Stator sheets for a small drone motor: 240,000 a year, for 12,000 stacks of 20 sheets, each stack 7.0 mm high. The stack is bonded onto a tube of 12.96 outside diameter. A 1 mm pin at radius 7.05 sets its angle, and the sheets must line up on the same feature. Outside it turn fourteen magnets, whose inner faces lie on a 28.5 circle. Twelve coils of 0.7 mm wire are wound in place, after the slots have been coated with 0.2 mm of epoxy. At the unloaded top speed of 28,900 rpm at 22.2 V, the field alternates at about 3.4 kHz. The motor is air cooled and gives up to 0.38 N m for moments.

Twenty sheets in 7.0 mm fix the thickness at 0.35, and 240,000 a year pays for a progressive die. I take M270-35A with a bonding varnish, which insulates the sheets and sets when the stack is baked.

The outside is 28, for an air gap of 0.25. Twelve teeth, one to a coil, are 2.2 wide. Half a tooth's flux goes each way round the yoke, so it needs 1.1 of steel. It has 1.7 between the 13 bore and the slots. The key notch, 1.1 wide, sits under a tooth, where there is more steel behind it.

The slots open 1.5 at the rim. Coated, that leaves 1.1 for the 0.7 wire. The tooth tips are 0.9 thick at the opening.

The weak point is heat at speed. Eddy loss goes with thickness squared, so 0.2 sheet would have a third of it, but the stack would then need 35 sheets.

The model, in CadQuery:

```python
"""Lamination."""

from math import cos, radians, sin
import cadquery as cq

STATOR_D = 28
STATOR_BORE = 13
YOKE_D = 16.4
TEETH = 12
TOOTH_W, SHOE_T, SLOT_GAP = 2.2, 0.9, 1.5
KEY_AT = 7.05
KEY_NOTCH = 1.1
LAMINATION_T = 0.35


def stator_slot():
    """One winding slot, on the x axis."""
    half = radians(180 / TEETH)
    flank = lambda r: (r * cos(half) + TOOTH_W / 2 * sin(half), r * sin(half) - TOOTH_W / 2 * cos(half))
    under = STATOR_D / 2 - SHOE_T
    side = [flank(YOKE_D / 2), flank(under - 0.4), (under, SLOT_GAP / 2), (STATOR_D / 2 + 1, SLOT_GAP / 2)]
    return (
        cq.Workplane("XY")
        .polyline(side + [(x, -y) for x, y in reversed(side)])
        .close()
        .extrude(LAMINATION_T)
        .edges("|Z")
        .filter(lambda e: e.Center().x < under - 0.1)
        .fillet(0.3)
        .edges("|Z")
        .filter(lambda e: e.Center().x > under - 0.1)
        .fillet(0.2)
    )


sheet = cq.Workplane("XY").circle(STATOR_D / 2).circle(STATOR_BORE / 2).extrude(LAMINATION_T)

slot = stator_slot()
for i in range(TEETH):
    sheet = sheet.cut(slot.rotate((0, 0, 0), (0, 0, 1), (i + 0.5) * 360 / TEETH))

key = (
    cq.Workplane("XY")
    .center(STATOR_BORE / 2, 0)
    .slot2D(2 * (KEY_AT - STATOR_BORE / 2) + KEY_NOTCH, KEY_NOTCH)
    .extrude(LAMINATION_T)
)

result = sheet.cut(key)
```
